The heaviest item in our drone is its battery: 205 mm long, 100 wide, 118 high, 4.72 kg, with long edges rounded by 10 mm. It needs something to stand on that takes 139 N downward in a 3 g pull-up. Its front face is at x 127, measured aft from the nose, and its underside at z 103 above the ground.

Two crosswise frames are there to carry the load. The front one, at x 162 to 165, has a seat 80.3 mm wide with its floor at z 100. The rear one, at x 335 to 338, has a slot 48.3 x 3.3 mm centred at z 101.5. A block 15 mm long and 40 wide has to be bonded on directly ahead of the pack, to stop it sliding forward. Two 20 mm straps go round the pack and its support at x 200 and 280. The yearly number is 100.

A flat plate between the two frames does the job, laser-cut from 3 mm birch plywood and bonded in.

Behind the front frame it is 100 mm wide, as wide as the pack, so the straps run straight down past both. In the front frame it narrows to 80 mm to fit the seat, which is also the width of the pack's flat underside. From there it tapers to 40 mm under the stop block and ends at x 112. A 48 mm tab enters the rear slot.

A slot of 120 x 44 mm in the middle saves weight and leaves 56 mm of width. If the 139 N were spread evenly and the pack's own stiffness gave no help, the moment there would be about 2,300 N mm. Over a section modulus of 84 mm³ that is 27 MPa, which birch plywood bears with its outer grain lengthwise. The plate is varnished but for its bond faces.

The model, in FreeCAD:

```python
"""Battery tray. Narrower where it lies in the front former, whose neck it would otherwise cut.
x runs aft from the nose; z = 0 is the tray's underside, 100 above the ground."""

import FreeCAD as App
import Part
from FreeCAD import Vector

PLY = 3
FORMER_X = dict(nose=58, front=162, bay=335, main=384, rear=619, tail=880)  # front faces
BATTERY, BATTERY_ROUND, FOAM = (205, 100, 118), 10, 3
BATTERY_END = FORMER_X["bay"] - FOAM  # puts the centre of gravity at 30% of the mean chord, a few millimetres ahead of the rotors' middle
BATTERY_FRONT = BATTERY_END - BATTERY[0]
TRAY_WIDTH = BATTERY[1] - 2 * BATTERY_ROUND
BATTERY_STOP = (15, 40)
STRAP_X = (200, 280)
TAB = 24

start, shoulder, end = BATTERY_FRONT - BATTERY_STOP[0], FORMER_X["front"] + PLY, FORMER_X["bay"]
edge = [(start, BATTERY_STOP[1] / 2), (BATTERY_FRONT, BATTERY_STOP[1] / 2), (shoulder - 13, TRAY_WIDTH / 2), (shoulder, TRAY_WIDTH / 2),
        (shoulder, BATTERY[1] / 2), (end, BATTERY[1] / 2), (end, TAB), (end + PLY, TAB)]
points = [Vector(x, -y, 0) for x, y in edge] + [Vector(x, y, 0) for x, y in edge[::-1]]
tray = Part.Face(Part.makePolygon(points + points[:1])).extrude(Vector(0, 0, PLY))

middle, radius = sum(STRAP_X) / 2, 44 / 2
left, right = middle - 120 / 2 + radius, middle + 120 / 2 - radius
slot = Part.Wire([
    Part.LineSegment(Vector(left, -radius, 0), Vector(right, -radius, 0)).toShape(),
    Part.Arc(Vector(right, -radius, 0), Vector(right + radius, 0, 0), Vector(right, radius, 0)).toShape(),
    Part.LineSegment(Vector(right, radius, 0), Vector(left, radius, 0)).toShape(),
    Part.Arc(Vector(left, radius, 0), Vector(left - radius, 0, 0), Vector(left, -radius, 0)).toShape(),
])
tray = tray.cut(Part.Face(slot).extrude(Vector(0, 0, PLY)))

result = tray
Part.show(result)
```
